The electronics of an underwater vehicle sit in a round pressure tube, which lies in two plastic cradles on the deck. This part closes each cradle from above.

- Tube: 220 mm outside, anodised aluminium. The coating must not be scratched.
- Cradle: 300 mm wide and 40 mm thick. Its upper faces lie 0.5 mm below the tube's axis, from 110 to 150 mm either side of it, and may be tapped.
- The tube and its contents weigh 36 kg, shared by two cradles, and the vehicle swings with up to half a g.
- At 2,000 m the tube shrinks by 0.2 mm in diameter, and must still be held.
- It is opened at sea with hand tools, from above.
- 24 a year.

Acetal will not scratch the anodising or start corrosion against it, and it takes up hardly any water. At 24 a year I mill it from 40 mm plate, to match the cradle.

The part is a block 300 mm wide and 130 mm high with a half-round of 110 mm radius. That leaves 20 mm over the tube's crown. Its lower faces stop 0.5 mm above the axis, so a gap of 1 mm stays between the halves. The screws therefore squeeze the tube and not the cradle, and the halves have room to follow when it shrinks.

Two 13.5 mm holes for M12 screws run down through the full height, 130 mm either side of the axis, in the middle of the cradle's faces. Their heads are on top where a key reaches them. Each head bears on only 111 mm² of acetal, so the screws are tightened to 5 Nm, which gives about 2 kN and 19 MPa. That stretches a screw by less than 0.02 mm, far too little to make up for the tube's 0.2 mm. The acetal has to keep the grip. The screws hardly shrink, so what closes on the tube is the cradle's 110 mm below its upper faces, less the 20 mm over the crown. At 2,000 m the sea's 20 MPa shrinks acetal by about 0.14%, or 0.13 mm on these 90 mm, and 20 degrees of cold take another 0.2 mm; the tube loses 0.2 mm and 0.1 mm, so the grip lasts. If the screws are tightened on a cold deck, 0.07 mm is missing. The clamp's own spring makes up for that, as 2 kN a screw bends it over the crown by 0.2 to 0.3 mm.

The model, in FreeCAD:

```python
"""Pod clamp. The pod is the tube; its axis is z, and the origin lies on it, in the middle of the clamp's thickness.
The clamp is drawn upside down: -y, here named STBD, points up when it is fitted."""

import FreeCAD as App
import Part
from FreeCAD import Vector

STBD = Vector(0, -1, 0)
SIDES = (-1, 1)  # either side of the tube's axis
CLEAR = {3: 3.4, 6: 6.6, 8: 9, 10: 11, 12: 13.5, 16: 17.5}  # ISO 273 clearance holes

POD_D = 220
POD_CLAMP = (300, 130, 40)
POD_CLAMP_SPOTS = [Vector(s * 130, 0, 0) for s in SIDES]


def drill(shape, spots, way, d, depth):
    return shape.cut([Part.makeCylinder(d / 2, depth, p, way * -1) for p in spots])


def clamp_half():
    """Half of a split clamp; its split face stands 0.5 short of the pod's axis, the origin."""
    width, height, thickness = POD_CLAMP
    half = Part.makeBox(width, height - 0.5, thickness, Vector(-width / 2, -height, -thickness / 2))
    pod = Part.makeCylinder(POD_D / 2, thickness + 2, Vector(0, 0, -thickness / 2 - 1))
    return half.cut(pod)


def clamp_spots(y):
    return [s + Vector(0, y, 0) for s in POD_CLAMP_SPOTS]


result = drill(clamp_half(), clamp_spots(-POD_CLAMP[1]), STBD, CLEAR[12], POD_CLAMP[1])
Part.show(result)
```
